Each axle chain has an idler that must be adjustable from outside the hull. Design the crank that carries it.

It lies against the inside of the 5 mm hull wall, over a 46.4 mm hole. A flange outside plugs that hole but stops 1 mm short of the inner face. An M10 bolt through the flange's centre clamps flange, wall and crank. A 5 mm dowel, 16 mm from the centre on the side away from the idler, makes the crank follow the flange.

For a new chain the idler's axis stands 18.4 mm above the centre and 15.4 mm to one side. It must sink at least 40 mm as the chain wears. An M10 bolt holds the idler, which takes up to 3.4 kN from a fully worn chain. Chain plates pass 13 mm from the wall. 100 a year.

The idler's starting position fixes the throw: √(18.4² + 15.4²) = 24 mm. Turned to the bottom, the axis lies 24 mm below centre, so it sinks 42 mm in all.

The crank is 10 mm S355 plate, laser cut, then tapped and reamed. This thickness gives the M10 bolts 9 to 10 mm of thread without nuts, and leaves 3 mm to the passing chain.

The hub is 58 mm across. It has to bridge the 46.4 mm hole, and the 5.8 mm ring that overlaps the wall is where the bolt's clamp grips. The idler end has a 13 mm radius, which leaves 8 mm of steel round its thread, and 10 mm fillets blend it into the hub.

At most the chain turns the crank with 3,400 × 0.024 = 82 N m, and less in fact, since the greatest force points along the crank. Friction on both faces of the wall should hold that. If it slips, the dowel at 16 mm sees up to 5.1 kN, or 260 MPa in shear. Its hole is 5 mm for a press fit.

The model, in build123d:

```python
"""Tensioner."""

from build123d import *

IDLER_THROW = 24
CRANK_T = 10
DOWEL_D = 5
DOWEL_AT = (-16, 0)


def holes(d, points=((0, 0),), plane=Plane.XY, depth=None):
    """Holes square to a plane: through all, or as deep as depth on both sides of it."""
    with Locations(*[plane.location * Pos(*p) for p in points]):
        Hole(d / 2, depth)


with BuildPart() as crank:
    with BuildSketch():
        Circle(29)
        with Locations((IDLER_THROW, 0)):
            Circle(13)
        fillet(vertices().group_by(Axis.Y)[0] + vertices().group_by(Axis.Y)[-1], 10)
    extrude(amount=CRANK_T)
    holes(10, [(0, 0), (IDLER_THROW, 0)])
    holes(DOWEL_D, [DOWEL_AT])

result = crank.part
```
